Gas and some photoresist must pass from a filter to a vent valve through a 4 x 3 mm line, at up to 0.2 MPa and 15 to 35 °C, with PGMEA, ethyl lactate and cyclohexanone in the liquid. Taking the tip of the valve's sleeve as datum, the filter's sleeve tip lies 83.75 mm along the case, 50.5 mm higher and 4.5 mm to the rear; the line leaves the valve toward the filter and also arrives there along the case. Each end is pushed 6 mm over a sleeve with a 4.6 mm bulge, under a nut 16 mm long at the valve and 22 mm at the filter, and both nuts must draw back along the line while its ends are prepared; 1,000 lines are needed a year.

The line has to resist the solvents and keep its shape between two fixed joints. PFA tube does both once it is bent hot. At a bend radius of 10 mm the outer wall stretches by 2 / 10 = 20%, which would spring back if bent cold.

Both ends run along the case, so two right-angle bends are enough, and the whole tube lies in one plane. It turns upward 32 mm from the valve's sleeve. With 10 mm taken by the bend, 22 mm stay straight, and the 16 mm nut can draw back there. At the filter end about 41 mm are straight, enough for the 22 mm nut.

The nuts go on first, as they could not pass a widened end. Then the last 6 mm of each end are widened from 3 to 4.5 mm inside. The tube shrinks in again behind the sleeve's bulge and grips it.

Pressure is no difficulty: 0.2 MPa x 1.5 / 0.5 gives 0.6 MPa in the wall.

The model, in build123d:

```python
"""Filter vent tube."""

from collections import namedtuple
from math import radians, sin, tan
from build123d import *

Fitting = namedtuple("Fitting", "tube tube_bore bore shank recess thread pitch shoulder nut_l nut_end hexagon ring_d")
TUBE_FITTING = Fitting(4, 3, 2.5, 4.5, 5.6, 9, 1, 12, 16, 1.5, (12, 13.4, 6.5), 12.5)  # 4 x 3 tube, M9 x 1
NOSE_ANGLE = 30
SLEEVE_GRIP = 6
SLEEVE_TIGHT = 0.08
TUBE_THINNING = 0.75
TUBE_PINCH = 0.25  # the share of the tube's wall by which a nut pinches it
WAIST_Z, BULGE_H, WAIST_TIGHT = -2.4, 0.3, 0.2
GAUGE_T = 1.5
DRAIN_TIP = (270.5, 7.5, 116.5)
FILTER_X = 122.5
FILTER_VENT = (FILTER_X, 12, 167)
TUBE_BEND_R = 10  # each tube runs straight for 22 or more behind its sleeves, so that the nuts draw back for flaring and fitting
VENT_RISER_X = 174
VALVE_X = 234
VALVE_W = 23
X = Vector(1, 0, 0)
Y = Vector(0, 1, 0)


def frame(origin, z_dir, x_dir=None):
    """A place whose z points along z_dir."""
    return Plane(Vector(origin), x_dir or (Y if abs(z_dir.X) > 0.5 else X), z_dir).location


def raised(z):
    return Location((0, 0, z))


def half_section(points, plane=Plane.XZ, rounds=()):
    """The half section of a round piece from (radius, height) corners; a third item is the centre of an arc that ends there; rounds are (corner, radius)."""
    with BuildSketch(plane) as section:
        with BuildLine():
            for start, end in zip(points, [*points[1:], points[0]]):
                if len(end) == 2:
                    Line(start[:2], end)
                else:
                    first, last = Vector(start[:2]) - end[2], Vector(end[:2]) - end[2]
                    ThreePointArc(start[:2], (first + last).normalized() * first.length + end[2], end[:2])
        make_face()
        for corner, radius in rounds:
            fillet(section.vertices().sort_by_distance(corner)[0], radius)
    return section.sketch


def make_up(fitting):
    """How far a nut goes from finger-tight, as drawn, until it has pinched the tube: a quarter turn on a 4 mm tube."""
    return TUBE_PINCH * (fitting.tube - fitting.tube_bore) / 2 / sin(radians(NOSE_ANGLE))


def nipple_length(fitting):
    """From the tip of the sleeve to the shoulder, inside the case. A gauge ring's room stays free, so a nut bears on its tube alone and can be retightened."""
    return fitting.nut_l - fitting.nut_end + make_up(fitting) + GAUGE_T


def bell_d(fitting):
    """Across the tube where it is stretched over the sleeve."""
    return fitting.shank + (fitting.tube - fitting.tube_bore) * TUBE_THINNING


def on_nose(fitting, d):
    """The corner at which the sleeve's nose has grown to d."""
    return d / 2, (fitting.tube_bore - d) / 2 / tan(radians(NOSE_ANGLE))


def on_shoulder(fitting, d):
    """Likewise outside the tube, where the nut bears."""
    return d / 2, (fitting.tube - fitting.tube_bore) / 2 * tan(radians(NOSE_ANGLE / 2)) + (fitting.tube - d) / 2 / tan(radians(NOSE_ANGLE))


def waist(d):
    """The seat behind a bulge of this diameter, where the tube shrinks in again."""
    return [(d / 2 - BULGE_H, WAIST_Z), (d / 2 - BULGE_H, -SLEEVE_GRIP)]


def plain_tube(points):
    with BuildPart() as tube:
        with BuildLine() as path:
            FilletPolyline(*points, radius=TUBE_BEND_R)
        with BuildSketch(Plane(frame(points[0], (points[1] - points[0]).normalized()))):
            Circle(TUBE_FITTING.tube / 2)
            Circle(TUBE_FITTING.tube_bore / 2, mode=Mode.SUBTRACT)
        sweep(path=path.line)
    return tube.part


VENT = frame((VALVE_X, *DRAIN_TIP[1:]), -Y, X)
SHORT_REACH = VALVE_W / 2 + nipple_length(TUBE_FITTING)
SHORT_TIP = frame((-SHORT_REACH, 0, 0), -X)
VENT_ROUTE = [(VENT * SHORT_TIP).position, (VENT_RISER_X, *DRAIN_TIP[1:]), (VENT_RISER_X, *FILTER_VENT[1:]), FILTER_VENT]
corners = VENT_ROUTE

fitting, across, closer = TUBE_FITTING, bell_d(TUBE_FITTING), WAIST_TIGHT - SLEEVE_TIGHT
points = [Vector(corner) - Vector(corners[0]) for corner in corners]
start, crest = on_shoulder(fitting, fitting.tube), on_nose(fitting, fitting.shank)
ends = [frame(points[0], (points[1] - points[0]).normalized()), frame(points[-1], (points[-2] - points[-1]).normalized())]
bell = half_section([(fitting.tube_bore / 2, start[1]), (fitting.tube_bore / 2, 0), crest, *waist(fitting.shank - closer),
                     *reversed(waist(across - closer)), (across / 2, crest[1]), on_shoulder(fitting, across), start])
first, last = [end * raised(start[1]) for end in ends]
with BuildPart() as tube:
    add(plain_tube([first.position, *points[1:-1], last.position]))
    with Locations(*ends):
        add(Solid.revolve(bell.face(), 360, Axis.Z))

result = tube.part
```
